A cabinet door of folded sheet is held shut by a pot magnet, 10 mm in diameter and 4.5 mm thick, with an M3 stud 7 mm long and a pull of 25 N, and this part carries that magnet from the nearest leg of the steel frame. Taking the inner face of the shut door as datum, the magnet must touch that face, and the leg, a 40 mm square tube with its corners rounded to 6 mm, begins 28.5 mm behind it. The part may use the space beside the leg: the door's folded edge passes 3 mm outside the plane of the leg's side, and the body of the door's recessed pull begins 27 mm inside it. Three doors to a cabinet make 120 a year.

The leg stands too far back for the magnet to reach the door, so a short bar has to bring it forward.

It is 14 mm square S235 bar, sawn to 55 mm and welded to the side of the leg. The rear 31 mm lies along the leg: the first 6 mm passes the rounded corner, and the other 25 mm touches the flat side and gives the weld its length. The front 24 mm reaches past the leg and ends 4.5 mm behind the door sheet, exactly the magnet's thickness.

A 14 mm face supports the whole 10 mm magnet with 2 mm to spare all round. Beside the leg, the bar stays 3 mm clear of the door's folded edge and about 13 mm from the pull.

The end has one M3 hole, 8 mm deep for the 7 mm stud, so the magnet seats on the face before the stud bottoms. Plain bar needs only a saw cut and this hole.

The part in build123d (millimetres):

```python
"""Magnet post. The origin is the middle of the magnet's seat, 4.5 mm behind the shut door's inner face; Z points to the door."""

from build123d import *

MAGNET_POST = 14
CUT = Mode.SUBTRACT


def slab(size, z0, z1, r=0, at=Pos(), mode=Mode.ADD):
    with BuildSketch(Plane(at).offset(z0)) as outline:
        RectangleRounded(*size[:2], r) if r else Rectangle(*size[:2])
    extrude(outline.sketch, z1 - z0, mode=mode)


def drill(places, d, depth=18):
    with Locations(*places):
        Cylinder(d / 2, depth, align=(Align.CENTER, Align.CENTER, Align.MAX), mode=CUT)


with BuildPart() as post:
    slab((MAGNET_POST, MAGNET_POST), -55, 0)
    drill([Pos()], 3, 8)  # M3

result = post.part
```
